- Rear shell of a drone's nose camera, which is tilted by hand from level to straight down and stays where it is put.
- Datum: middle of the tilt axis; x across, y up, z forward; mm.
- Front shell meets it at z 0, corners (±11.1, -12.2), (±11.8, 0.4), (±15.5, 8.1), (±12.5, 11.7). Its bosses of 3.2 at (±7.3, 6) reach 0.8 behind the seam and take 1.4 tapping screws, 5 long.
- The body's pegs, 4 across, lie on the tilt axis from x ±11.4 outward to discs at ±15. Each carries an O-ring 4 x 1, centred at ±14.1, whose squeeze gives the friction.
- The body's stops, at x ±8.1, lie 6.3 from the axis at both ends of the 90° travel.
- A ribbon 12.5 wide leaves backward at y -4.7.
- The floor is 15.5 below the axis.
- Finger loads, sand, knocks. 200,000 a year.

The pegs cannot be sprung into a closed housing, so the camera is split through the tilt axis and closed round them. Each shell then has half-round bearings that open toward the seam, and the mould needs no slides for them. ABS gives a stiff shell that matches the rest of the nose.

The O-ring seats are 5.65 mm across for a ring of 6 mm. That squeezes the 1 mm cord by about 0.17 mm and holds the setting. The pegs themselves run with 0.1 mm a side.

The back is flat and 6.3 mm behind the axis, because it meets the stops at both ends of travel. Its sides are 1 mm thick and lean in by 4°. The lower rear corner swings at about 13 mm radius, clear of the floor.

Two tubes rise from the back to take the front shell's bosses in 3.3 mm sockets, which line up the halves. They also sink the screw heads. A slot of 14.1 x 1.6 mm passes the ribbon.

The part in FreeCAD (millimetres):

```python
"""Camera back."""

import math
import FreeCAD as App
import Part
from FreeCAD import Vector

WALL, STOUT_WALL = 0.9, 1.0  # the second where a wall is loaded or hard to fill
DRAFT = 0.75  # degrees
PLAY = 0.1  # between mouldings that move, a side
CLEAR_D = 1.6
COUNTERBORE_D = 3.2
BOSS_D, WELL_D, SPIGOT = 3.2, 5.4, 0.8
CAMERA_FACE = [(10.6, -11.7, 1.2), (11.3, 0.5, 4), (14.9, 8, 1), (12.3, 11.2, 1)]
CAMERA_FRONT = 7.2
CAMERA_BACK = 6.3
CAMERA_DRAFT = 4
LENS_Y, DUMMY_AT = -4.7, (7.3, 6)
PIVOT_IN = 15
TILT_PEG_D = 4
RING_SEAT_D = 5.65
RIBBON_W = 12.5


def outline(corners, z):
    """A wire at height z from its corners, (x, y, radius), anticlockwise."""
    turns = []
    for before, corner, after in zip([corners[-1], *corners], corners, [*corners[1:], corners[0]]):
        p, radius = Vector(corner[0], corner[1], z), corner[2]
        u = (Vector(before[0], before[1], z) - p).normalize()
        v = (Vector(after[0], after[1], z) - p).normalize()
        half = u.getAngle(v) / 2
        reach = radius / math.tan(half)
        middle = p + (u + v).normalize() * (radius / math.sin(half) - radius)
        turns.append((p + u * reach, middle, p + v * reach))
    return joined(turns)


def joined(turns):
    """A wire from arcs (start, middle, end), with a straight line from each to the next."""
    edges = []
    for (start, middle, end), (following, _, _) in zip(turns, [*turns[1:], turns[0]]):
        edges.append(Part.Arc(start, middle, end).toShape())
        edges.append(Part.LineSegment(end, following).toShape())
    return Part.Wire(edges)


def whole(half):
    """The corners of a symmetric outline from those of its +x half."""
    return [*half, *[(-c[0], *c[1:]) for c in reversed(half) if c[0]]]


def inset(corners, by):
    """The corners of an outline whose sides are all moved in alike."""
    points, moved = [Vector(c[0], c[1], 0) for c in corners], []
    for k, p in enumerate(points):
        u = (p - points[k - 1]).normalize()
        v = (points[(k + 1) % len(points)] - p).normalize()
        turn = u.cross(v).z
        q = p + (v - u) * (by / turn)
        moved.append((q.x, q.y, corners[k][2] - math.copysign(1, turn) * by))
    return moved


def drafted(corners, z0, z1, angle=DRAFT):
    """The outline drawn from z0 to z1, where it has its true size, its sides leaning in towards z0."""
    low = inset(corners, (z1 - z0) * math.tan(math.radians(angle)))
    return Part.makeLoft([outline(low, z0), outline(corners, z1)], True, True)


def turned(at, profile):
    """A round solid standing at (x, y), from its (diameter, z) steps."""
    points = [Vector(0, 0, profile[0][1]), *[Vector(d / 2, 0, z) for d, z in profile], Vector(0, 0, profile[-1][1])]
    section = Part.Face(Part.makePolygon([*points, points[0]]))
    solid = section.revolve(Vector(0, 0, 0), Vector(0, 0, 1), 360)
    return solid.translated(Vector(at[0], at[1], 0))


def post(at, d, tip, root):
    """A drafted post or core pin, d across at its tip."""
    return turned(at, [(d, tip), (d + 2 * abs(root - tip) * math.tan(math.radians(DRAFT)), root)])


def well(at, floor, level):
    """The tube that rises from a floor to take a boss at that level."""
    return post(at, WELL_D, level + SPIGOT, floor)


def well_bore(at, floor, level):
    """Its inside: room for the screw's head, the screw's hole, and the socket that locates the boss."""
    head, mouth = level - WALL, COUNTERBORE_D + 2 * (level - floor) * math.tan(math.radians(DRAFT))
    return turned(at, [(mouth, floor - 0.01), (COUNTERBORE_D, head), (CLEAR_D, head), (CLEAR_D, level), (BOSS_D + PLAY, level),
                       (BOSS_D + 3 * PLAY, level + SPIGOT + 0.01)])


def pair(shape):
    return [shape, shape.rotated(Vector(0, 0, 0), Vector(0, 0, 1), 180)]


def slot(length, width, y, z, height):
    """An upright slot with round ends, centred on x = 0."""
    x, r = (length - width) / 2, width / 2
    wire = Part.Wire([
        Part.LineSegment(Vector(-x, y - r, z), Vector(x, y - r, z)).toShape(),
        Part.Arc(Vector(x, y - r, z), Vector(x + r, y, z), Vector(x, y + r, z)).toShape(),
        Part.LineSegment(Vector(x, y + r, z), Vector(-x, y + r, z)).toShape(),
        Part.Arc(Vector(-x, y + r, z), Vector(-x - r, y, z), Vector(-x, y - r, z)).toShape(),
    ])
    return Part.Face(wire).extrude(Vector(0, 0, height))


CAMERA_SEAM = inset(whole(CAMERA_FACE), -CAMERA_FRONT * math.tan(math.radians(CAMERA_DRAFT)))
DUMMIES = [(s * DUMMY_AT[0], DUMMY_AT[1]) for s in (1, -1)]


def tilt_hubs():
    """The hubs on both sides of the camera, and their bores for peg and O-ring."""
    end = PIVOT_IN - 2 * PLAY
    hub = turned((0, 0), [(7.6, 10.4), (11, 11.3), (8.8, 13.2), (8.6, end)])
    bore = turned((0, 0), [(TILT_PEG_D + 2 * PLAY, 9), (TILT_PEG_D + 2 * PLAY, end - 1.4), (RING_SEAT_D, end - 1.4), (RING_SEAT_D, end + 1)])
    hub, bore = [s.rotated(Vector(0, 0, 0), Vector(0, 1, 0), -90) for s in (hub, bore)]
    return pair(hub), pair(bore)


hubs, bores = tilt_hubs()
back = drafted(CAMERA_SEAM, -CAMERA_BACK, 0, CAMERA_DRAFT)
rim = [e for e in back.Edges if all(abs(v.Z + CAMERA_BACK) < 1e-5 for v in e.Vertexes)]
rim.sort(key=lambda e: e.Length, reverse=True)  # the fillet starts on a straight edge
back = back.makeFillet(0.6, rim)
above = Part.makeBox(40, 20, 10, Vector(-20, -10, 0))
back = back.fuse([h.cut(above) for h in hubs]).removeSplitter()
back = back.cut(drafted(inset(CAMERA_SEAM, STOUT_WALL), STOUT_WALL + PLAY - CAMERA_BACK, 0, CAMERA_DRAFT))
back = back.fuse([well(at, STOUT_WALL + PLAY - CAMERA_BACK, -SPIGOT) for at in DUMMIES]).removeSplitter()
back = back.cut([*bores, *[well_bore(at, -CAMERA_BACK, -SPIGOT) for at in DUMMIES]])
back = back.cut(slot(RIBBON_W + 1.6, 1.6, LENS_Y, -CAMERA_BACK, STOUT_WALL + PLAY))  # for the ribbon

result = back.removeSplitter()
Part.show(result)
```
